Job: carry one mower wheel and pass 4 N m peak from the gearmotor to it and to a belt pulley. The outer end gets wet.

Distances in mm, inward from the hub's seat.
- Wheel: a plastic hub 12 deep, with a 15 mm bore and two flats 13 apart. Outside the seat it has a 3 mm floor with a 13 mm hole. An M10 × 16 button-head screw holds it; the plastic must not carry the screw's clamping force.
- Rubber V-ring: 17 to 21.5. It grips the axle at 15 mm and turns with it; its lip runs on the belt cover.
- Pulley: 15 mm bore, with a 3 mm cross pin at 30.
- Ball bearings, 15 mm bore: 48 to 53 and 64.2 to 69.2.
- Gearmotor shaft: 8 mm, tip at 51.5, with a 3 mm round-ended feather key from 58.5 to 68.5 that stands 1.2 proud. It must float.

Wheel load: 98 N at 2; belt pull: 210 N at 39.5, square to it. 10,000 a year.

Stainless 303 resists the wet and turns well from bar. Both bearing seats and the wheel end are cut in one chucking, so the wheel runs true.

The journals are 15.01 mm, with a 17 mm land between the bearings to locate them. The inner end is bored 8.1 mm for the gearmotor's shaft, which leaves it free to float. The keyway still has 2.1 mm of steel over it at the bearing. At 4 N m the key's flank sees about 870 N on 8 mm², or 110 MPa. The broached keyway runs out into a 4 mm cross hole, which gives the chips a way out.

Bending is mild: 98 × 48.5 = 4,750 and 210 × 11 = 2,310 N mm at the outer bearing, together about 17 MPa.

Outside the seat, a spigot stands 2.96 mm high in the hub's 3 mm floor. The screw's head lands on steel and nips the plastic by only 0.04 mm. That steel is a ring from 11.2 to 12.9 mm across, or 32 mm², so the screw is tightened to 10 N m only: about 5 kN, or 155 MPa. The 35 N m or so that is usual for a stainless M10 would put some 540 MPa on it, crush the spigot and load the plastic. The tapped hole is relieved at its mouth, for the thread's run-out and the fillet under the head.

The model, in CadQuery:

```python
"""Drive axle. Origin on the face that seats the wheel, z outward. The gearmotor's keyed shaft floats in its inner end and carries torque only; the keyway runs out in a cross hole."""

import math
import cadquery as cq

DISC_Y = 177
DISH = 2.5
HUB_Y, HUB_FLOOR, HUB_DEPTH = DISC_Y - DISH, 3, 12
AXLE_D, AXLE_FLATS = 15, 13
SPIGOT_D, SPIGOT_H = 12.9, HUB_FLOOR - 0.04  # the wheel's screw seats on the axle's spigot and only nips the hub
GEAR_SHAFT = 8
GEAR_Y = 100
PILOT_H = 2
KEYWAY_W = 3.05
KEYWAY_DEPTH = 1.4
BELT_Y = 132
PIN_D = 3
PIN_AT = 9.5
DRIVE_BEARING_W = 5
BEARING_FLOAT = 0.3
DRIVE_BEARINGS_Y = (GEAR_Y + PILOT_H + BEARING_FLOAT, 118.5)
DRIVE_LAND = 17
AXLE_OUT = HUB_Y - HUB_FLOOR


def slope(degrees):
    return math.tan(math.radians(degrees))


def turned(profile):
    """A solid of revolution about z from (r, z) corners."""
    return cq.Workplane("XZ").polyline(profile).close().revolve(360, (0, 0, 0), (0, 1, 0))


JOURNAL_R = AXLE_D / 2 + 0.005  # k5 for the bearings
DRIVE_END_Z, DRIVE_LAND_Z = DRIVE_BEARINGS_Y[0] - AXLE_OUT, (DRIVE_BEARINGS_Y[0] + DRIVE_BEARING_W - AXLE_OUT, DRIVE_BEARINGS_Y[1] - AXLE_OUT)
SHAFT_BORE_D, SHAFT_BORE_DEPTH, KEYWAY_LENGTH, RUN_OUT_D = GEAR_SHAFT + 0.1, 19, 12.7, 4
WHEEL_TAP_DEPTH, WHEEL_DRILL_DEPTH = 19, 23
WHEEL_RELIEF_D, WHEEL_RELIEF_DEPTH, WHEEL_MOUTH_D = 10.5, 3, 11.2  # room for the thread's run-out and the fillet under the head of an ISO 7380 M10
DRIVE_PIN_Z = BELT_Y + PIN_AT - AXLE_OUT
WHEEL_SEAT = [(SPIGOT_D / 2, SPIGOT_H), (SPIGOT_D / 2, 0), (JOURNAL_R - 0.3, 0), (JOURNAL_R, -0.3)]
FLATS_LENGTH = HUB_DEPTH + 1


def axle_cuts(pin_z):
    """The two flats that drive the wheel, and the hole for the pulley's pin."""
    flats = (
        cq.Workplane("XY", origin=(0, 0, -FLATS_LENGTH / 2))
        .pushPoints([(-AXLE_FLATS / 2 - 2, 0), (AXLE_FLATS / 2 + 2, 0)])
        .box(4, AXLE_D, FLATS_LENGTH)
    )
    pin = cq.Workplane("XZ", origin=(0, 0, pin_z)).circle(PIN_D / 2).extrude(15, both=True)
    return flats.union(pin)


r, end, bore, land, (z0, z1) = JOURNAL_R, DRIVE_END_Z, SHAFT_BORE_D / 2, DRIVE_LAND / 2, DRIVE_LAND_Z
tapped, drilled, floor = SPIGOT_H - WHEEL_TAP_DEPTH, SPIGOT_H - WHEEL_DRILL_DEPTH, DRIVE_END_Z + SHAFT_BORE_DEPTH
mouth, relief, relieved = WHEEL_MOUTH_D / 2, WHEEL_RELIEF_D / 2, SPIGOT_H - WHEEL_RELIEF_DEPTH
axle = turned([(mouth, SPIGOT_H), *WHEEL_SEAT, (r, z1), (land, z1), (land, z0), (r, z0), (r, end + 0.5), (r - 0.5, end), (bore + 0.4, end), (bore, end + 0.4), (bore, floor),
               (0, floor + bore * slope(20)), (0, drilled - 1.5), (4.25, drilled), (4.25, tapped), (5, tapped),
               (5, relieved - (relief - 5) * slope(20)), (relief, relieved), (relief, SPIGOT_H - (mouth - relief))])
keyway = cq.Workplane("XY", origin=(0, 0, end)).box(GEAR_SHAFT / 2 + KEYWAY_DEPTH, KEYWAY_W, KEYWAY_LENGTH, centered=(False, True, False))
run_out = cq.Workplane("YZ", origin=(0, 0, end + KEYWAY_LENGTH)).circle(RUN_OUT_D / 2).extrude(DRIVE_LAND)

result = axle.cut(axle_cuts(DRIVE_PIN_Z)).cut(keyway).cut(run_out)
```
